We need the tread of the small free-running rollers in an omni wheel. A robot has 54 of them, so 16,200 a year.

Take the roller's centre as datum. The tread is fixed round a metal sleeve 7 in diameter and 20.2 long, which turns on a pin. The wheel's axis lies 40.5 away, at right angles to the pin, and the wheel must roll on a true circle of radius 50. There are two rows of nine, offset by 20°, so each roller has to cover at least 20° of that circle. The walls at the roller's ends are 20.6 apart, and the wheel's body begins 10.7 from the pin's axis on the inner side. The walls may touch only the sleeve.

One roller at times carries the wheel's whole 120 N, on dry indoor floors. It must grip and run quietly.

Grip and quiet running ask for rubber, and 16,200 pieces for a mould. I use natural rubber, pressed and bonded round the sleeve in one step, so nothing can creep along it.

The outline is the wheel's own circle: a barrel 19 mm at the crown and 19 mm long, its side an arc of 50 mm radius. With 0.8 mm edge radii, the true arc still spans 20.4° of the wheel, just over the 20° needed. At the crown there are 6 mm of rubber over the sleeve, and 1.2 mm remain to the wheel's body.

The ends stop 0.8 mm short of the walls. Round the sleeve they are dished by another 0.6 mm, so the metal stands clear and takes the end thrust. The mould parts at the crown, the widest place, and both halves release along the barrel's natural taper.

The model, in build123d:

```python
"""Roller. A barrel whose outline is the wheel's own circle."""

from math import sqrt
from build123d import *

WHEEL_D = 100
ROLLER_D, ROLLER_L, ROLLER_EDGE, DISH_D, DISH_DEPTH = 19, 19, 0.8, 9, 0.6
SLEEVE_D = 7
PIN_R = (WHEEL_D - ROLLER_D) / 2

end, half = sqrt((WHEEL_D / 2) ** 2 - (ROLLER_L / 2) ** 2) - PIN_R, ROLLER_L / 2
with BuildPart() as roller:
    with BuildSketch(Plane.XZ) as section:
        with BuildLine():
            ThreePointArc((end, -half), (ROLLER_D / 2, 0), (end, half))
            Polyline((end, half), (DISH_D / 2, half), (DISH_D / 2 - DISH_DEPTH, half - DISH_DEPTH), (SLEEVE_D / 2, half - DISH_DEPTH),
                     (SLEEVE_D / 2, DISH_DEPTH - half), (DISH_D / 2 - DISH_DEPTH, DISH_DEPTH - half), (DISH_D / 2, -half), (end, -half))
        make_face()
        fillet(section.vertices().group_by(Axis.X)[-1], ROLLER_EDGE)
    revolve(axis=Axis.Z)

result = roller.part
```
